Behind the smoked window of an arm-worn unit, each lamp must light only its own legend. Design the part that keeps the light apart; we need 20,000 a year.

Datum: the circuit board's face, on its centre line, with z measured from the unit's elbow end. Each field is 12 mm wide.
- At x = -12: fields 3.5 mm long at z = 76, 81, 86 and 91, and 13 mm long at z = 29, 44 and 59.
- At x = +12: fields 5 mm long at z = 19, 66 and 90, and figures 9 mm long at z = 27.5, 38, 57.5 and 81.5.

The housing's opening is 44 x 87 mm with 3 mm corner radii, centred on z = 55.5. The wall round it is at least 4.7 mm above the board. The window is fitted last, from outside, and its back is 6.5 mm above the board. No light may escape round the outside. The board is 1.6 mm thick and has 2 mm holes at x = 0, z = 16 and 95. The part must be on the board before the board goes into the housing.

Fourteen separate fields call for fourteen wells in one part. It is moulded in opaque black ABS, since any light through the walls would show on the next legend.

The mask is 46 x 89 mm, so it laps about 0.9 mm behind the housing's opening on every side and hides the gap. It is 4.4 mm high in a space of at least 4.7 mm, so the housing doesn't press on the board.

Each well is open from the board to the top and has its own wall. The closest fields are 1.5 mm apart, and there one partition serves both. Between the wells the mask is hollow, under a 1.4 mm roof, which saves plastic and limits sinking. All the walls taper, so the part leaves a simple two-part mould.

The mask alone doesn't keep each lamp to its own legend, because its walls end 2.1 mm short of the window. From a lamp in the middle of a 13 mm well, light passes the wall's top 6.4 mm out and reaches the window up to 6.4 x 6.5 / 4.4 = 9.5 mm out, but the next field begins at 8.5 mm. The mask can't be made that much taller, since it has to pass under the housing's wall. So the window's designer is asked for a black grid with the same fourteen openings on the window's back, 43.6 x 86.6 mm with 3 mm corner radii and 1.9 mm high with its glue; light through the 0.2 mm that is left runs too flat to reach a legend.

Two pegs, 1.9 mm at z = 16 and 1.4 mm at z = 95, drop into the board's holes and line the wells up with the lamps. Both lie on the centre line, 39.5 mm from the mask's middle, so with like pegs the mask would also fit turned half round, with its wells off the lamps. Moving one peg wouldn't help, since two like pegs always fit their holes both ways. The board's designer is asked to make the hole at z = 95 only 1.5 mm, which the 1.9 mm peg can't enter; with a 2 mm hole there, the mask would still fit both ways. Adhesive film holds the mask down.

The part in build123d (millimetres); the black grid belongs to the window:

```python
"""Light mask. x runs across the board, y along it from the unit's elbow end (the brief's z), and z from the board's face toward the window."""

import math
from build123d import *

DRAFT = 1.0
SLOPE = math.tan(math.radians(DRAFT))
FIT = 0.1
ON_BASE = (Align.CENTER, Align.CENTER, Align.MIN)
WINDOW_Z = 55.5
BOARD_T = 1.6
MASK_W, MASK_L, MASK_H, MASK_WALL = 46, 89, 4.4, 1.2
PEGS = [(0, 16, 2), (0, 95, 1.5)]  # x, z and the board's hole; the holes differ, so that the mask can't go on turned half round
LAMPS = {**{f"battery {k + 1}": (-12, 76 + 5 * k, 3.5) for k in range(4)}, "run": (-12, 59, 13), "mirror": (-12, 44, 13), "automatic": (-12, 29, 13),
         "flexion": (12, 90, 5), "extension": (12, 66, 5), "time": (12, 19, 5)}
FIGURES = [(12, 81.5), (12, 57.5), (12, 38), (12, 27.5)]  # flexion level, extension level, two for the minutes
CELL_W, FIGURE_L = 12, 9


def frustum(length, width, z0, z1, lean_l=SLOPE, lean_w=SLOPE):
    """A block that is length x width at z0 and narrows toward z1."""
    high = abs(z1 - z0)
    plane = Plane((-length / 2, width / 2 * math.copysign(1, z1 - z0), z0), x_dir=(1, 0, 0), z_dir=(0, -math.copysign(1, z1 - z0), 0))
    return Solid.make_wedge(length, high, width, high * lean_l, high * lean_w, length - high * lean_l, width - high * lean_w, plane)


cells = [(x, z, length) for x, z, length in LAMPS.values()] + [(x, z, FIGURE_L) for x, z in FIGURES]
with BuildPart() as mask:
    with BuildSketch():
        with Locations((0, WINDOW_Z)):
            RectangleRounded(MASK_W, MASK_L, 3)
    extrude(amount=MASK_H, taper=DRAFT)
    with BuildSketch():
        with Locations((0, WINDOW_Z)):
            RectangleRounded(MASK_W - 2 * MASK_WALL, MASK_L - 2 * MASK_WALL, 3 - MASK_WALL)
    extrude(amount=MASK_H - 1.4, taper=DRAFT, mode=Mode.SUBTRACT)
    for x, z, length in cells:  # a well round each lamp and figure
        add(Pos(x, z) * frustum(CELL_W + 2 * MASK_WALL + FIT, length + 2 * MASK_WALL + FIT, MASK_H - 1, 0))
    for x, z, length in cells:
        add(Pos(x, z) * frustum(CELL_W, length, 0, MASK_H), mode=Mode.SUBTRACT)
    for x, z, hole in PEGS:
        with Locations((x, z)):
            Cone(hole / 2 + 0.4, hole / 2 + 0.5, MASK_H - 1, align=ON_BASE)
            Cylinder(hole / 2 - FIT / 2, BOARD_T, align=(Align.CENTER, Align.CENTER, Align.MAX))

result = mask.part
```
